Closing the underside of a splash-proof servo, this cover houses the control board and lets the lead out; the year's need is 3,000. Measured from the centre of its base, it meets a 23 x 12 mm case at height 4.3, where a rebate of 22 x 10.9 mm, 1.05 mm deep, its corners cut off by 3 mm each way and the cuts' ends rounded to a radius of 2.6 mm, awaits it with a 0.5 mm seal cord, and M1.4 screws with heads 2.3 mm wide and 0.9 mm high pull it up at (±10.3, ±4.8) without standing below the base. Inside lie a board of 18.7 x 8.5 x 0.8 mm, its corners cut off by 2.15 mm each way, on 0.1 mm of film, and a motor end that comes down to height 2.6, while the lead passes the end wall at x 11.5, height 2, in a rubber grommet whose waist, 5 x 2.4 mm when free, is 0.95 mm long behind a 5.7 x 3.1 x 0.5 mm flange that must not stand out.

Board and motor end share 4.3 mm of height, so the floor has to be thin. Milled 6061-T6 allows 0.5 mm and carries the board's heat away; with film and board on it, 1.2 mm remains under the motor.

The tray is 20.1 x 9 mm, which clears the board by at least 0.25 mm at its sides. Its corners are cut off to pass inside the screws, and clear the board's by 0.22 mm. Its wall runs up into the lip: a foot 0.35 mm high, 0.02 mm inside the rebate, locates the cover, and the step above it leaves the cord 0.4 mm, a squeeze of 20 %.

Each corner is notched 1.4 mm deep, so a screw head stays 0.5 mm above the base and 2.9 mm of metal is left under it.

The lead's port is a rounded slot of 4.8 x 2.2 mm with a sunk recess for the flange. It needs a third clamping, after the tray and the base. Tumbling and black anodising finish the part.

The model, in build123d:

```python
"""Bottom cover."""

from math import sqrt
from build123d import *

LENGTH, WIDTH, CORNER_R = 23, 12, 0.9
EDGE = 0.1  # edge break
Z_LOW_SEAM = 4.3
NOTCH_W, NOTCH_H = 2.4, 1.4
SCREW_INSET = 1.2
SCREW_HOLE_D = 1.55
SCREW_GRID = (LENGTH - 2 * SCREW_INSET, WIDTH - 2 * SCREW_INSET)
SCREWS = [(sx * SCREW_GRID[0] / 2, sy * SCREW_GRID[1] / 2) for sx, sy in ((1, 1), (-1, 1), (-1, -1), (1, -1))]
REBATE_L = 22
REBATE_W = 10.9
REBATE_CUT = 3
REBATE_R = 2.6
FOOT_PLAY, FOOT_H = 0.02, 0.35
LIP_INSET, LIP_H, TRAY_INSET = 0.4, 1, 0.95
FLOOR_T = 0.5
Z_LEAD = 2
PORT_L, PORT_H = 4.8, 2.2  # grommet's opening in the end wall
PORT_WALL = LENGTH / 2 - (REBATE_L / 2 - TRAY_INSET)
FLANGE_RIM, FLANGE_T = 0.45, 0.5  # sunk flush with the end wall, so that the case passes the frame opening
UP = (Align.CENTER, Align.CENTER, Align.MIN)
END_WALL = Plane.YZ.shift_origin((0, 0, Z_LEAD)).offset(LENGTH / 2)


def level(z):
    return Plane.XY.offset(z)


def clipped_corners(length, width, cut):
    x, y = length / 2, width / 2
    return [(x, y - cut), (x - cut, y), (cut - x, y), (-x, y - cut), (-x, cut - y), (cut - x, -y), (x - cut, -y), (x, cut - y)]


def joint_outline(inset=0):
    """The rebate of a case joint, which passes inside the four screws, or a line inset from it."""
    with BuildSketch() as outline:
        Polygon(*clipped_corners(REBATE_L - 2 * inset, REBATE_W - 2 * inset, REBATE_CUT - inset * (2 - sqrt(2))), align=None)
        fillet(outline.vertices(), REBATE_R - inset)
    return outline.sketch


def body_outline():
    with BuildSketch() as outline:
        RectangleRounded(LENGTH, WIDTH, CORNER_R)
    return outline.sketch


def port_outline(rim=0):
    with BuildSketch() as outline:
        SlotOverall(PORT_L + 2 * rim, PORT_H + 2 * rim)
    return outline.sketch


def notch_outlines():
    """Four seats for the screw heads, open to both sides of their corner."""
    with BuildSketch() as outline:
        with GridLocations(LENGTH, WIDTH, 2, 2):
            RectangleRounded(2 * NOTCH_W, 2 * NOTCH_W, NOTCH_W - SCREW_INSET)
    return outline.sketch


def face_at(part, z):
    """The largest level face at height z."""
    return part.faces().filter_by(Plane.XY).filter_by_position(Axis.Z, z - 0.001, z + 0.001).sort_by(SortBy.AREA)[-1]


def rim_at(part, z):
    return face_at(part, z).outer_wire().edges()


with BuildPart() as cover:
    extrude(body_outline(), Z_LOW_SEAM)
    chamfer(rim_at(cover, 0) + rim_at(cover, Z_LOW_SEAM), EDGE)
    extrude(notch_outlines(), NOTCH_H, mode=Mode.SUBTRACT)
    with Locations(SCREWS):
        Cylinder(SCREW_HOLE_D / 2, Z_LOW_SEAM, align=UP, mode=Mode.SUBTRACT)
    # Lip, tray, and the lead's port with the recess for the grommet's flange
    extrude(level(Z_LOW_SEAM) * joint_outline(FOOT_PLAY), FOOT_H)
    extrude(level(Z_LOW_SEAM) * joint_outline(LIP_INSET), LIP_H)
    extrude(level(FLOOR_T) * joint_outline(TRAY_INSET), Z_LOW_SEAM + LIP_H, mode=Mode.SUBTRACT)
    extrude(END_WALL * port_outline(), -2 * PORT_WALL, mode=Mode.SUBTRACT)
    extrude(END_WALL * port_outline(FLANGE_RIM), -FLANGE_T, mode=Mode.SUBTRACT)

result = cover.part
```
